At the top of a robot's cabinet, one part ties four posts together and gives panels, lid and fittings something to screw to. x runs rearward from the wheel axle, y from the middle, in mm.

Neighbours:
- Posts, 30 square with M8 threads: (-160, ±145), (200, ±145).
- M4 screws from above, for the panel flanges: (-173, ±70), (-50, ±153), (90, ±153).
- M4 screws from above, for the lid: (-173, 0), (-135, ±153), (20, ±153), (175, ±153).
- A mist funnel, 175 across, hangs through at (-18, 0); four M4 screws hold it on a 96 radius, at 45° to the axes.
- A filler neck, 27.2 across, passes at (167, 0).
- Door catch and door switch hang below on M4 screws at x = 213, y = -104, -76, -54 and -26. They need 3 of adjustment along x.

The walls leave 420 × 340, centred on x = 20. People push the cabinet's top sideways with 100 N. 100 a year.

Four posts that are held only at their feet would sway; a plate across their tops makes them share a push. It works in its own plane, where a flat sheet is stiff, so no folds are needed. I laser cut it from 4 mm 5052.

It measures 406 × 326 mm and so stays 7 mm inside the walls. The posts' screws pass 9 mm holes.

Seventeen M4 clinch nuts are pressed in from below: six for the panels, seven for the lid and four for the funnel. All those screws then go in from above, and no one has to hold a nut inside a closed cabinet.

The funnel's opening is 176 mm, and the neck's hole 29 mm. Catch and switch hang in slots with 3 mm of travel, so they can be set to the door. Two windows of 90 × 80 mm behind the funnel take out 0.15 kg.

The part in CadQuery (millimetres):

```python
"""Head plate. Ties the posts' tops; x and y are those of the robot."""

from math import cos, radians, sin
import cadquery as cq

HEAVY = 4  # chassis, suspension, screen bracket and head plate
CLEAR = {3: 3.4, 4: 4.5, 5: 5.5, 6: 6.6, 8: 9}  # clearance holes by thread
CLINCH_HOLE = {4: 5.4, 5: 6.4, 6: 8.7}  # holes for self-clinching nuts
CAB_L, CAB_W, CAB_X = 490, 410, 20  # at its foot
TAPER = 30
TOP_L = CAB_L - 2 * TAPER
TOP_W = CAB_W - 2 * TAPER
FLANGE_SCREW_IN = 22
FLANGE_SCREW_X, LID_SCREW_X = 70, 155  # flush screws hold the lid down on its foam: three along each side, one in front and four round the funnel
CATCH_Y = -90
DOOR_SWITCH_Y = -40
CATCH_SCREW_X = 213
CATCH_PITCH = 28
CATCH_SLOT = 3
POST_X, POST_Y = 180, 145
HEAD_IN = 12
POSTS = [(CAB_X + i * POST_X, s * POST_Y) for i in (-1, 1) for s in (-1, 1)]
OUTLET_X = -18
OUTLET_D = 175
FILLER_X = 167
NECK_HOLE = 29
FUNNEL_SCREW_R = 96
SIDES = (-1, 1)
FLANGE_SCREWS = [(CAB_X - TOP_L / 2 + FLANGE_SCREW_IN, s * FLANGE_SCREW_X) for s in SIDES]
FLANGE_SCREWS += [(CAB_X + i * FLANGE_SCREW_X, s * (TOP_W / 2 - FLANGE_SCREW_IN)) for s in SIDES for i in SIDES]
LID_SCREWS = [(CAB_X + i * LID_SCREW_X, s * (TOP_W / 2 - FLANGE_SCREW_IN)) for s in SIDES for i in (-1, 0, 1)]
LID_SCREWS += [(CAB_X - TOP_L / 2 + FLANGE_SCREW_IN, 0)]
FUNNEL_SCREWS = [(OUTLET_X + FUNNEL_SCREW_R * cos(radians(a)), FUNNEL_SCREW_R * sin(radians(a))) for a in (45, 135, 225, 315)]
HEAD_NUTS = FLANGE_SCREWS + LID_SCREWS + FUNNEL_SCREWS
CATCH_SCREWS = [(CATCH_SCREW_X, y + s * CATCH_PITCH / 2) for y in (CATCH_Y, DOOR_SWITCH_Y) for s in SIDES]


windows = (
    cq.Workplane("XY")
    .pushPoints([(135, s * 80) for s in SIDES])
    .rect(90, 80)
    .extrude(HEAVY)
    .edges("|Z")
    .fillet(12)
)

plate = (
    cq.Workplane("XY", origin=(CAB_X, 0, 0))
    .box(TOP_L - 2 * HEAD_IN, TOP_W - 2 * HEAD_IN, HEAVY, centered=(True, True, False))
    .edges("|Z")
    .fillet(10)
    .cut(windows)
    .faces(">Z")
    .workplane(origin=(0, 0, HEAVY))
    .pushPoints([(OUTLET_X, 0)])
    .hole(OUTLET_D + 1)
    .pushPoints(CATCH_SCREWS)
    .slot2D(CATCH_SLOT + CLEAR[4], CLEAR[4])
    .cutThruAll()
    .pushPoints([(FILLER_X, 0)])
    .hole(NECK_HOLE)
    .pushPoints(POSTS)
    .hole(CLEAR[8])
    .pushPoints(HEAD_NUTS)
    .hole(CLINCH_HOLE[4])
)

result = plate
```
